Design the liner under the shell of a benchtop centrifuge's lid, 2,000 a year. Millimetres from the chamber's axis; heights from the hinge axis, 104 behind it.

- Hinges: 4 mm pins; on each side a fixed 6 mm blade centred at 42.25 and a post from 51.3 outward. Deck 8 below, but 6.5 between blade and post. The lid stops at 100°.
- Gasket: grips an edge 2.2 to 2.5 thick, inner radius 98, from +3 to +8; none between the hinges.
- Between the hinges the chamber's rim, radius 99 to 102, drops to -5; close that gap.
- Striker, 112.5 in front: stem 4.3 x 8.3, head 9 x 8.3, underside at +8. It pulls down with 150 N.
- Window: 38 mm disc, underside at +35.5.
- Shell bosses, for 2.9 mm tapping screws: 85 in front at +25.5; 64.5 aside, 86 behind at +10.5.
- Capped tubes reach +6.
- The rotor, anticlockwise from above, must blow warm air out backward.
- Flame-retardant; wiped with 70% ethanol.

Hinges, gasket, window and striker all hang on this part, so I mould it in one piece, in flame-retardant PC-ABS. Slides core the pin holes and the air duct.

Two 5 mm ears embrace each blade. They are rounded behind the pin: a square corner 6 mm out and 6 mm down would swing at 8.5 mm radius and strike the deck at 8. Heels on the inner ears stand on the deck at 100°.

The striker's head lies in a shelf outside the dish. Two 2 mm ribs tie the shelf to the roof. Where they are 9.9 mm high, 5.5 mm from the striker's middle, they bend at 150 x 5.5 x 6/(2 x 2 x 9.9²) = 13 MPa.

The air at the back moves to the user's left. A ridge under the ceiling deepens toward the duct's left edge and turns the air into the duct, 57 x 8 mm. Below it a curved apron ends 0.5 mm above the lowered rim.

The window's well ends at +15, 9 mm above the caps.

The part in CadQuery (millimetres):

```python
"""Lid liner, drawn shut. z runs up from the bench, so the hinge axis lies at z = 180; the front is toward -y."""

import cadquery as cq
from math import cos, radians, sin, tan

COLLAR_Z = 161
STEP_Z = 172
RIM_GAP_Z = 175
CLEAR = 3.4
LID_WALL = 2.5
LINER_R, FLANGE_R, LIP_Z, FLANGE_Z, CEILING_Z = 98, 104, 183, 188, 203
WELL_R, WELL_Z, WINDOW_Z = 15.5, 195, 215.5
DISH_CORNER, DISH_DRAFT, BAY_ANGLE, BAY_BLEND = 14, 2, 33, 16  # between the gasket's ends the dish runs out into a bay
PAD_Y, PAD_LEAN, SLOPE_Y, SLOPE_R = 94, tan(radians(1)), 35, 380  # the bay's flat back carries the ears; the ceiling curves down to it
VOLUTE = [(3, 24, 4, 1.2), (-31, 98, 22, 9)]  # the ridge that leads the air to the duct: x, y, width and height at its ends
DUCT_W, DUCT_SILL_Z, DUCT_ROOF_Z, DUCT_CORNER, DUCT_END_R = 57, 188.5, 196.5, 5, 105.5  # it blows out under the shell's back edge
APRON_Y, APRON_R, APRON_T, APRON_Z = 100.5, 62, 2, RIM_GAP_Z + 0.5  # the curved wall under the duct closes the rim's gap
LID_SCREWS = [(0, -85, CEILING_Z), (-64.5, 86, FLANGE_Z), (64.5, 86, FLANGE_Z)]
HINGE_Y = 104
HINGE_Z = 180
HINGE_PIN_D = 4
EAR_X, EAR_T, EAR_R, EAR_CORNER, EAR_ROOT_Y, EAR_TOP_Z = (36.25, 48.25), 5, 6, 0.8, 91, 195
LID_STOP = 100
HEEL = (9, 12)
STRIKER_Y = -112.5
STRIKER_TOP_Z = FLANGE_Z + LID_WALL
STRIKER_HEAD_W = 9
SHELF_RIB_X, SHELF_RIB = 6, [(-116, 189), (-116, 191), (-100, 205), (-88, 209.5), (-78, 209.5), (-60, 204), (-90, 189)]  # carry the striker's shelf
BAY_FLANK = ((LINER_R + BAY_BLEND) * sin(radians(BAY_ANGLE)), (LINER_R + BAY_BLEND) * cos(radians(BAY_ANGLE)))  # the centre of its curve


def above(z):
    """All the room above z."""
    return cq.Workplane(origin=(0, 0, z)).box(300, 300, 100, centered=(True, True, False))


def profile(points):
    """The outline through (x, y) or (x, y, corner radius)."""
    corners = [p[:2] for p in points]
    outline = cq.Sketch().polygon(corners + corners[:1])
    for x, y, radius in (p for p in points if len(p) == 3):
        outline = outline.vertices(cq.selectors.NearestToPointSelector((x, y, 0))).fillet(radius).reset()
    return outline


def turned(points):
    """The profile (r, z) revolved about z."""
    return cq.Workplane("XZ").placeSketch(profile(points)).revolve(360, (0, 0, 0), (0, 1, 0))


def lofted(sections, ruled=False):
    """The body through upright outlines (x, z), each given with its y."""
    outlines = [profile(points).moved(cq.Location((0, 0, -y))) for y, points in sections]
    return cq.Workplane("XZ").placeSketch(*outlines).loft(ruled=ruled)


def plate(x, thick, outline):
    """An upright plate centred at x with the outline (y, z)."""
    return cq.Workplane("YZ", origin=(x - thick / 2, 0, 0)).placeSketch(profile(outline)).extrude(thick)


def peg(spot, d, z, height, draft=0.6):
    """A round boss or core pin, d across at z, that widens over height (negative: downward)."""
    wide = d / 2 + abs(height) * tan(radians(draft))
    return turned([(0, z), (d / 2, z), (wide, z + height), (0, z + height)]).translate((spot[0], spot[1], 0))


def dish_plan(z, grow):
    r, side, end, corner = LINER_R + grow, BAY_FLANK[0] - BAY_BLEND + grow, PAD_Y + 30, 20
    rim_x, rim_y = r * sin(radians(BAY_ANGLE)), r * cos(radians(BAY_ANGLE))
    return (
        cq.Workplane(origin=(0, 0, z))
        .moveTo(side, BAY_FLANK[1])
        .lineTo(side, end - corner)
        .tangentArcPoint((side - corner, end), relative=False)
        .lineTo(corner - side, end)
        .tangentArcPoint((-side, end - corner), relative=False)
        .lineTo(-side, BAY_FLANK[1])
        .tangentArcPoint((-rim_x, rim_y), relative=False)
        .threePointArc((0, -r), (rim_x, rim_y))
        .tangentArcPoint((side, BAY_FLANK[1]), relative=False)
        .close()
    )


def liner_form(wall=0):
    """The room under the liner, or with wall the liner's back: a dish with a bay at the hinges and a volute ridge."""
    top, back, reach = CEILING_Z + wall, PAD_Y + wall, 130
    low, high = COLLAR_Z - 1, top + 10
    slope = [
        (SLOPE_Y + (SLOPE_R + wall) * sin(radians(a)), CEILING_Z - SLOPE_R + (SLOPE_R + wall) * cos(radians(a)))
        for a in (7, 15)
    ]
    ceiling = (
        cq.Workplane("YZ", origin=(-reach, 0, 0))
        .moveTo(-reach, low)
        .lineTo(-reach, top)
        .lineTo(SLOPE_Y, top)
        .threePointArc(*slope)
        .lineTo(slope[1][0], low)
        .close()
        .extrude(2 * reach)
    )
    form = (
        dish_plan(COLLAR_Z, wall + (FLANGE_Z - COLLAR_Z) * tan(radians(DISH_DRAFT)))
        .extrude(50, taper=DISH_DRAFT)
        .intersect(ceiling)
    )
    form = (
        form.edges()
        .filter(lambda e: e.BoundingBox().zmin > LIP_Z and e.BoundingBox().ylen > 0.1)
        .fillet(DISH_CORNER + wall)
    )
    before_back = [
        (-reach, low),
        (back - PAD_LEAN * (low - HINGE_Z), low),
        (back - PAD_LEAN * (high - HINGE_Z), high),
        (-reach, high),
    ]
    form = form.intersect(plate(0, 2 * reach, before_back))
    form = form.faces(">Y").edges("not <Z").fillet(1.2 + wall)
    form = form.intersect(above(FLANGE_Z if wall else APRON_Z - 1))
    if wall:
        lip = (  # the gasket's lip
            dish_plan(FLANGE_Z, wall)
            .extrude(FLANGE_Z - LIP_Z, taper=1)
            .rotate((0, 0, FLANGE_Z), (0, 1, FLANGE_Z), 180)
            .cut(cq.Workplane(origin=(0, back - 1 + 50, FLANGE_Z)).box(300, 100, 20))
        )
        form = form.union(lip)
    else:
        form = form.cut(turned([(0, top + 1), (30, top + 1), (30, top), (WELL_R + 9, top, 6), (WELL_R + 2.5, WELL_Z, 1), (0, WELL_Z)]))
    return form.cut(lofted([(y, [(x - w, top + 0.5), (x, top - h, w / 3), (x + w / 2, top + 0.5)]) for x, y, w, h in VOLUTE]))


def duct_form(wall=0):
    """The air outlet's passage, or with wall its outside: an arch that widens toward the back."""
    sections = []
    for y, flare in ((PAD_Y - 0.5, wall), (PAD_Y + 90, wall + 1.3)):
        foot, roof, corner = DUCT_W / 2 + flare, DUCT_ROOF_Z + flare, DUCT_CORNER + flare
        head = foot - (roof - HINGE_Z) * tan(radians(1))
        sections.append((y, [(-foot, HINGE_Z), (foot, HINGE_Z), (head, roof, corner), (-head, roof, corner)]))
    return lofted(sections, ruled=True)


def apron():
    """Solid, up to its back, which is drafted both ways from the pins' level."""
    body = cq.Workplane()
    for turn, height in ((0, DUCT_SILL_Z - HINGE_Z), (180, HINGE_Z - APRON_Z)):
        half = (
            cq.Workplane(origin=(0, PAD_Y, HINGE_Z))
            .rect(2 * EAR_X[0] - EAR_T - 1, 2 * APRON_T)
            .extrude(height, taper=1)
            .union(peg((0, APRON_Y - APRON_R), 2 * (APRON_R + APRON_T), HINGE_Z, height, -1))
            .rotate((0, 0, HINGE_Z), (0, 1, HINGE_Z), turn)
        )
        body = half if turn == 0 else body.union(half)
    return body


def apron_hollow():
    """The room before the apron; it meets both pads at the duct's corners."""
    return peg((0, APRON_Y - APRON_R), 2 * APRON_R - 0.5, CEILING_Z, -30)


def hinge_bore():
    return peg((0, 0), HINGE_PIN_D + 0.15, EAR_X[0] - EAR_T / 2 - 2, 110, 0.25)


def web(x, thick, parting_z, outline):
    """An upright plate at x with the outline (y, z), drafted both ways from its parting."""
    wide, rise = thick / 2, 40
    slim = wide - 0.01 * rise
    drafted = (
        cq.Workplane("XZ", origin=(x, 200, parting_z))
        .polyline([(-slim, -rise), (slim, -rise), (wide, 0), (slim, rise), (-slim, rise), (-wide, 0)])
        .close()
        .extrude(400)
    )
    return plate(x, 2 * thick, outline).intersect(drafted)


def hinge_ear(x, heel=False):
    """Square toward the chamber, and round behind the pin, where it swings past the deck."""
    stop, drop = radians(LID_STOP), STEP_Z - HINGE_Z
    sole = [(y * cos(stop) - drop * sin(stop), y * sin(stop) + drop * cos(stop)) for y in HEEL]
    knuckle = [(-EAR_R - 0.2, 0), (-EAR_R, -EAR_R, EAR_CORNER), (EAR_R - 0.2, -EAR_R, EAR_R - 0.2), (EAR_R, 0), *(sole if heel else [(EAR_R - 0.2, 3, 4)])]
    root = [(PAD_Y + 2, EAR_TOP_Z), (EAR_ROOT_Y + 0.2, EAR_TOP_Z), (EAR_ROOT_Y, FLANGE_Z), (EAR_ROOT_Y + 0.5, HINGE_Z)]
    return web(x, EAR_T, HINGE_Z, [(HINGE_Y + y, HINGE_Z + z, *r) for y, z, *r in knuckle] + root)


back = PAD_Y + LID_WALL
flange = (  # flange behind the gasket, with the striker's shelf and two screw tabs
    cq.Sketch()
    .circle(FLANGE_R)
    .push([(0, EAR_ROOT_Y + 0.5 + 15)])
    .rect(2 * FLANGE_R, 30, mode="s")
    .reset()
    .push([(0, STRIKER_Y + 4.2)])
    .trapezoid(34, 20, 64, angle=180)
    .reset()
    .push([spot[:2] for spot in LID_SCREWS[1:]])
    .circle(5)
    .reset()
)
liner = liner_form(LID_WALL).union(cq.Workplane(origin=(0, 0, FLANGE_Z)).placeSketch(flange).extrude(LID_WALL))

# the pads reach down to the pins' level
pads = [(PAD_Y - 1, HINGE_Z), (back, HINGE_Z), (back - PAD_LEAN * (FLANGE_Z - HINGE_Z), FLANGE_Z), (PAD_Y - 1, FLANGE_Z)]
liner = liner.union(plate(0, 2 * EAR_X[1], pads))
for side in (-1, 1):
    liner = (
        liner.union(hinge_ear(side * EAR_X[0], heel=True))
        .union(hinge_ear(side * EAR_X[1]))
        .union(web(side * SHELF_RIB_X, 2, FLANGE_Z, SHELF_RIB))
    )

liner = (
    liner.union(duct_form(LID_WALL).intersect(peg((0, 0), 2 * DUCT_END_R, CEILING_Z, -30)))
    .cut(duct_form())
    .union(apron())
    .cut(liner_form())
    .cut(apron_hollow().cut(above(DUCT_SILL_Z)))
    .cut(turned([(0, CEILING_Z + 3), (WELL_R + 9, CEILING_Z + 3), (WELL_R + 3, WELL_Z + 3.5), (0, WELL_Z + 3.5)]))
    .union(peg((0, 0), 2 * WELL_R + 3.4, WINDOW_Z, WELL_Z + 2 - WINDOW_Z))
    .cut(peg((0, 0), 2 * WELL_R - 0.6, WINDOW_Z + 1, -24))
)

socket = (  # the striker's socket
    cq.Workplane(origin=(0, STRIKER_Y + 1.3, FLANGE_Z))
    .placeSketch(cq.Sketch().rect(14, 14).vertices().fillet(1.5).reset())
    .extrude(3, taper=2)
    .rotate((0, 0, FLANGE_Z), (0, 1, FLANGE_Z), 180)
)
liner = liner.union(socket)
for w, d, depth in ((4.5, 8.5, 7), (STRIKER_HEAD_W + 0.3, 8.6, LID_WALL)):
    liner = liner.cut(
        cq.Workplane(origin=(0, STRIKER_Y, STRIKER_TOP_Z - depth)).box(w, d, depth, centered=(True, True, False))
    )

liner = liner.union(peg(LID_SCREWS[0], 12, CEILING_Z + LID_WALL, -LID_WALL, 5))
liner = liner.cut(peg(LID_SCREWS[0], 6.2, CEILING_Z, -4))
for spot in LID_SCREWS:
    liner = liner.cut(peg(spot, CLEAR, spot[2] - 1, 5, 0))
for turn in (-90, 90):
    liner = liner.cut(hinge_bore().rotate((0, 0, 0), (0, 1, 0), turn).translate((0, HINGE_Y, HINGE_Z)))

result = liner
```
